A robot arm's elbow drum holds a motor and its driver board. This part closes the drum's open end and carries the board. Heights run inward from the cap's inner face.

- The drum's bore is 51.2 mm across. It opens through a cone to 53.2 at its mouth, 2.2 mm outside the datum. A catch groove 0.65 deep runs round the bore from about 13.5 to 16.
- The motor's back is at height 11.4. It is 42.3 square with its corners cut, and the corners reach into the drum's wall.
- Board: 38 × 27 × 1.6, with 2.4 mm holes at (12, −9.3) and (−12, 9.3). Its sockets stand 4.8 high and face the cap.
- The motor and board give off heat, up to 60 °C, and need air.
- It must lie flush, and come off and go back by hand or with a screwdriver, without loose fasteners.
- Yearly need: 50.

No loose fasteners means that the cap snaps in. Four arms, 5 mm wide, reach into the groove with 0.6 mm barbs whose backs slope at 45°, so a pull releases them. Each arm tapers from 2.3 mm at its root. Bent by 0.45 mm over about 13 mm, it strains by 1.0 × 2.3 × 0.45 / 13² = 0.6 %; the taper brings the factor down from an even arm's 1.5. The arms stand away from the motor's corners.

The board screws onto two 5 mm posts, 6.2 high. That leaves 1.4 mm between its sockets and the cap, and 3.6 mm between the board and the motor for screw heads and wires.

The disc is 2.2 mm thick with a conical rim, so it centres itself and lies flush. A flush disc gives fingers no hold, so the rim has a notch for a screwdriver's blade. A recess cut only 1 mm into the outer face would leave 1.2 mm of disc behind it, and the blade would find no edge to lift. So the notch goes right through the disc and the locating ring, 6 mm wide and in to 22.5 mm from the axis: the blade gets behind the disc and levers on the drum's mouth. It stands at 45°, clear of the board's supply cable, which runs behind the disc at 180°. Four slots of 36 × 2.4 mm let air in and keep fingers out.

It is printed in PETG for the heat, outer face on the bed, with posts and arms upright.

The model, in build123d:

```python
"""Elbow cap."""

import math
from collections import namedtuple
from build123d import *

Screw = namedtuple("Screw", "d pitch length head high key hole washer flat", defaults=(0, False))
BUTTON_2 = Screw(2.18, 0.454, 6.35, 4.1, 1.2, 1.3, 2.4)  # 2-56 x 1/4 in button head
LONG_BUTTON_2 = BUTTON_2._replace(length=15.9)  # 2-56 x 5/8 in
PILOT_2 = 1.85  # a 2-56 screw forms its own thread in this
CAP_FIT, CAP_RING = 0.15, 1.2  # a cap's play in its bore, and the height of its locating ring
CATCH_ROOT, CATCH_T, CATCH_W, CATCH_Z = 1.6, 1.2, 5, 14  # its tapered snap arms
BARB, BARB_RAMP = 0.6, 0.6  # the barb's back is a 45 degree ramp: this cap pulls off with about 30 N
SUNK_CAP, SUNK_SEAT = 2.2, 1  # a cap that lies flush: thickness, and width of its cone seat
BOARD_T = 1.6
BOARD_HOLES = ((12, 9.3), (-12, -9.3))
POST_D, POST_H, SPACER_H = 5, 6.2, 6.6
VENT_W = 2.4  # air slots, too narrow for a finger
ELBOW_BORE = 25.6
ELBOW_CATCHES, ELBOW_CATCH_ROOT = (70, 160, 250, 340), 2.3
ELBOW_NOTCH, ELBOW_NOTCH_R, ELBOW_NOTCH_W = 45, 22.5, 6  # angle, inner end and width of the screwdriver's way in
ELBOW_VENTS, ELBOW_VENT_PITCH, ELBOW_VENT_L = 4, 4.5, 36  # in the cap
CUT = Mode.SUBTRACT


def outline(*corners, on=Plane.XY):
    with BuildSketch(on) as sketch:
        Polygon(*corners, align=None)
    return sketch.sketch


def section(*corners):
    """Half a section through the z axis, from (radius, height) corners."""
    return outline(*corners, on=Plane.XZ)


def turned(*corners, mode=Mode.ADD):
    revolve(section(*corners), Axis.Z, mode=mode)


def sector(half_section, middle, half, mode=Mode.ADD):
    revolve(Rot(0, 0, middle - half) * half_section, Axis.Z, 2 * half, mode=mode)


def rod(d, low, high, mode=Mode.ADD):
    with Locations((0, 0, (low + high) / 2)):
        Cylinder(d / 2, high - low, mode=mode)


def taper(d_low, d_high, low, high, mode=Mode.ADD):
    with Locations((0, 0, (low + high) / 2)):
        Cone(d_low / 2, d_high / 2, high - low, mode=mode)


def bar(x0, x1, wide, low, high, mode=Mode.ADD):
    with Locations(((x0 + x1) / 2, 0, (low + high) / 2)):
        Box(x1 - x0, wide, high - low, mode=mode)


def catches(bore, angles, root=CATCH_ROOT):
    """A locating ring, and springy arms whose barbs drop into the housing's groove."""
    r = bore - CAP_FIT
    turned((r - root, 0), (r, 0), (r, CAP_RING), (r - root, CAP_RING))
    arm = section((r - root, CAP_RING), (r, CAP_RING), (r, CATCH_Z - BARB_RAMP), (r + BARB, CATCH_Z), (r + BARB, CATCH_Z + 0.2), (r - 0.2, CATCH_Z + 2), (r - CATCH_T, CATCH_Z + 2))
    for angle in angles:
        sector(arm, angle, math.degrees(CATCH_W / 2 / r))


def sunk_cap(bore):
    rim = bore + SUNK_SEAT - CAP_FIT
    turned((0, -SUNK_CAP), (rim, -SUNK_CAP), (rim, bore - rim), (bore - CAP_FIT, CAP_FIT), (bore - CAP_FIT, 0.5), (bore - 1, 0.5), (bore - 1, 0), (0, 0))


def board_posts(board):
    with Locations(*[Pos(*tuple((board * Pos(*hole)).position)[:2]) for hole in BOARD_HOLES]):
        rod(POST_D, 0, POST_H)
        taper(POST_D + 2, POST_D, 0, 1)
        rod(PILOT_2, POST_H + SPACER_H + 2 * BOARD_T - LONG_BUTTON_2.length - 0.5, POST_H, CUT)


ELBOW_BOARD = Pos(0, 0, POST_H + BOARD_T) * Rot(180, 0, 0)  # its parts face the cap

with BuildPart() as cap:
    sunk_cap(ELBOW_BORE)
    catches(ELBOW_BORE, ELBOW_CATCHES, ELBOW_CATCH_ROOT)
    with Locations(Rot(0, 0, ELBOW_NOTCH)):  # through disc and ring, so that the blade gets behind the disc
        bar(ELBOW_NOTCH_R, ELBOW_BORE + SUNK_SEAT, ELBOW_NOTCH_W, -SUNK_CAP, CAP_RING, CUT)
    board_posts(ELBOW_BOARD)
    with BuildSketch():
        with GridLocations(ELBOW_VENT_PITCH, 0, ELBOW_VENTS, 1):
            SlotOverall(ELBOW_VENT_L, VENT_W, rotation=90)
    extrude(amount=-SUNK_CAP, mode=CUT)

result = cap.part
```
